- Liquid spilt on a plate stacker runs off the front edge of its floor, above an upright circuit board. This part must carry it forward past the board.
- Datum: the front face of the bulkhead that holds the board, its middle, and the floor's underside.
- Floor: front edge 16 mm out from the bulkhead.
- Board: 130 mm wide, centred, front face 7.6 mm out, top edge 39 mm down.
- Bulkhead: M3 threads 60 mm either side of the middle, 13.5 mm down. A cable slot, 50 mm wide and centred, begins 19 mm down and stays open.
- Cover: its inner face is at least 34 mm out at 8 mm down, within 90 mm of the middle. Liquid may run down it.
- Load: only the liquid, water or 70% ethanol, at 10 to 40 °C.
- 150 a year.

The hood is a small roof between floor and board. Drops leave the floor 16 mm out, so it starts at the bulkhead and reaches 31 mm out, 23 mm beyond the board's face. That leaves a horizontal gap of 3 mm or more to the cover, through which the liquid falls.

The roof drops 7.5 mm over its 31 mm, about 14 degrees, so liquid runs forward. Its upper edge lies 1 mm under the floor, leaving little way in behind it. At 180 mm long it passes each end of the board by 25 mm, so what runs off the ends misses the board too.

It carries no load, so 1 mm sheet is enough. 5052-H32 takes the single bend at 1 mm inside radius and stands water and ethanol. Laser cutting and one bend need no tool of their own for 150 a year.

The 18 mm flange holds both screws and ends 0.5 mm above the cable slot.

The model, in CadQuery:

```python
"""Board hood, in the stacker's frame.

The bulkhead's front face is at y = -66, its middle at x = 0 and the floor's underside at z = 179; out is toward -y.
"""

import math

import cadquery as cq

BULK_Y = -58
BULK_T = 8


def pair(x, *rest):
    return [(-x, *rest), (x, *rest)]


HOOD_X, HOOD_T, HOOD_SCREWS, HOOD = 90, 1, pair(60, 165.5), [(BULK_Y - BULK_T, 160.5), (BULK_Y - BULK_T, 178.5), (-97, 171)]
CLEAR = {2.5: 2.7, 3: 3.4, 4: 4.5, 5: 5.5}

# The section of the bent sheet: the outside corners, then the inside ones
foot, corner, lip = HOOD
dy, dz = lip[0] - corner[0], lip[1] - corner[1]
length = math.hypot(dy, dz)
bend = math.atan2(-dy, dz)
inner_foot = (foot[0] - HOOD_T, foot[1])
inner_corner = (corner[0] - HOOD_T, corner[1] - HOOD_T * math.tan(bend / 2))
inner_lip = (lip[0] - HOOD_T * dz / length, lip[1] + HOOD_T * dy / length)

hood = (
    cq.Workplane("YZ")
    .polyline([foot, corner, lip, inner_lip, inner_corner, inner_foot])
    .close()
    .extrude(HOOD_X, both=True)
    .edges("|X and >Z")
    .fillet(2 * HOOD_T)
    .edges(cq.selectors.NearestToPointSelector((0, *inner_corner)))
    .fillet(HOOD_T)
)

screws = cq.Workplane("XZ").pushPoints(HOOD_SCREWS).circle(CLEAR[3] / 2).extrude(-lip[0])

result = hood.cut(screws)
```
